Design one pinion for the three main motors of a painting robot. It drives the large gear ahead of each reducer.

Measure from the shoulder on the motor's shaft. The shaft is 19 mm in diameter and ends at 35 mm; it has a 6 mm key, 28 mm long, and an M6 thread in its end for a screw with a 24 mm washer. The mating gears lie between 17 and 35 mm. They have module 1.5, a 20° pressure angle and 117 or 102 teeth, at centre distances of 105.75 and 94.5 mm. Each mesh needs 0.12 mm of backlash, half of it from the pinion.

The pinion goes in on its motor's shaft, through a 46 mm hole. Peak torque is 32 N m, the speed up to 3,000 rpm, both ways, in grease. 600 pieces a year.

The centre distances fix the tooth count: 2 × 105.75 / 1.5 - 117 = 24, and the other gear gives the same. The tip diameter is 39 mm, which passes the 46 mm hole.

At peak the teeth carry 32 / 0.018 = 1.8 kN. Over 18 mm of face at module 1.5, with a form factor near 2.7, that is about 180 MPa at the root, reversing. Case-hardened 16MnCr5 suits it, and also resists wear.

The teeth are 20 mm wide, 1 mm more than the gear on each side, so small errors of position lose no contact. The pinion is 36 mm long, 1 mm more than the shaft, so the washer clamps the pinion and not the shaft's end. The hub's 31 mm diameter lies below the 32.25 mm root circle, and the hob runs out over it. A broached keyway goes right through and leaves over 2.8 mm of steel above its corners.

The part in CadQuery (millimetres):

```python
"""Motor pinion. z = 0 is its toothed end, 36 mm out from the shaft's shoulder, and z runs back toward the motor."""

import math
import cadquery as cq

LEAD = 0.5  # lead-in chamfer

MODULE = 1.5
BACKLASH = 0.06
MOTOR_PINION_TEETH, MOTOR_PINION_WIDTH, MOTOR_PINION_LENGTH, MOTOR_PINION_HUB = 24, 20, 36, 31
SHAFT = 19  # the three large motors are ordered with one shaft end, and share their pinion
KEY_WIDTH, KEY_DEPTH = 6, 2.8  # DIN 6885: width, depth in the hub


def polar(radius, angle):
    return radius * math.cos(math.radians(angle)), radius * math.sin(math.radians(angle))


def involute(angle):
    return math.tan(angle) - angle


def half_tooth(teeth, module, backlash, radius):
    """Half the angle that a 20 degree involute tooth takes at a radius."""
    pressure = math.radians(20)
    base = module * teeth / 2 * math.cos(pressure)
    return math.degrees((math.pi / 2 - backlash / module) / teeth + involute(pressure) - involute(math.acos(min(base / radius, 1))))


def gear_outline(plane, teeth, backlash):
    """A hobbed spur gear, with a tooth on +x."""
    pitch = MODULE * teeth / 2
    tip, root = pitch + MODULE, pitch - 1.25 * MODULE
    start = math.hypot(pitch - MODULE, MODULE / math.tan(math.radians(20)))  # where the hob's straight flank ends
    flank = [(r, half_tooth(teeth, MODULE, backlash, r)) for r in (start, (start + tip) / 2, tip)]
    foot = (root, 180 / teeth - math.degrees(0.1 * MODULE / root))
    knee = (root + 0.14 * MODULE, (flank[0][1] * 3 + foot[1]) / 4)
    step = 360 / teeth
    outline = plane.moveTo(*polar(flank[0][0], -flank[0][1]))
    for k in range(teeth):
        def at(point, side):
            return polar(point[0], step * k + side * point[1])

        def following(point):
            return polar(point[0], step * (k + 1) - point[1])

        outline = (
            outline
            .threePointArc(at(flank[1], -1), at(flank[2], -1))
            .threePointArc(at((tip, 0), 1), at(flank[2], 1))
            .threePointArc(at(flank[1], 1), at(flank[0], 1))
            .threePointArc(at(knee, 1), at(foot, 1))
            .lineTo(*following(foot))
            .threePointArc(following(knee), following(flank[0]))
        )
    return outline.close()


def tip_radius(teeth):
    return MODULE * (teeth + 2) / 2


bore, hub, tip = SHAFT / 2, MOTOR_PINION_HUB / 2, tip_radius(MOTOR_PINION_TEETH)

blank = (
    cq.Workplane("XZ")
    .polyline([
        (bore + LEAD, 0),
        (tip - 0.3, 0),
        (tip, 0.3),
        (tip, MOTOR_PINION_WIDTH - 0.3),
        (tip - 0.3, MOTOR_PINION_WIDTH),
        (hub, MOTOR_PINION_WIDTH),
        (hub, MOTOR_PINION_LENGTH - LEAD),
        (hub - LEAD, MOTOR_PINION_LENGTH),
        (bore + LEAD, MOTOR_PINION_LENGTH),
        (bore, MOTOR_PINION_LENGTH - LEAD),
        (bore, LEAD),
    ])
    .close()
    .revolve(360, (0, 0, 0), (0, 1, 0))
)

tooth_gaps = gear_outline(
    cq.Workplane("XY", origin=(0, 0, -1)).circle(tip + 2), MOTOR_PINION_TEETH, BACKLASH
).extrude(MOTOR_PINION_WIDTH + 2)

keyway = cq.Workplane("XY").box(bore + KEY_DEPTH, KEY_WIDTH, MOTOR_PINION_LENGTH, centered=(False, True, False))

result = blank.cut(tooth_gaps).cut(keyway)
```
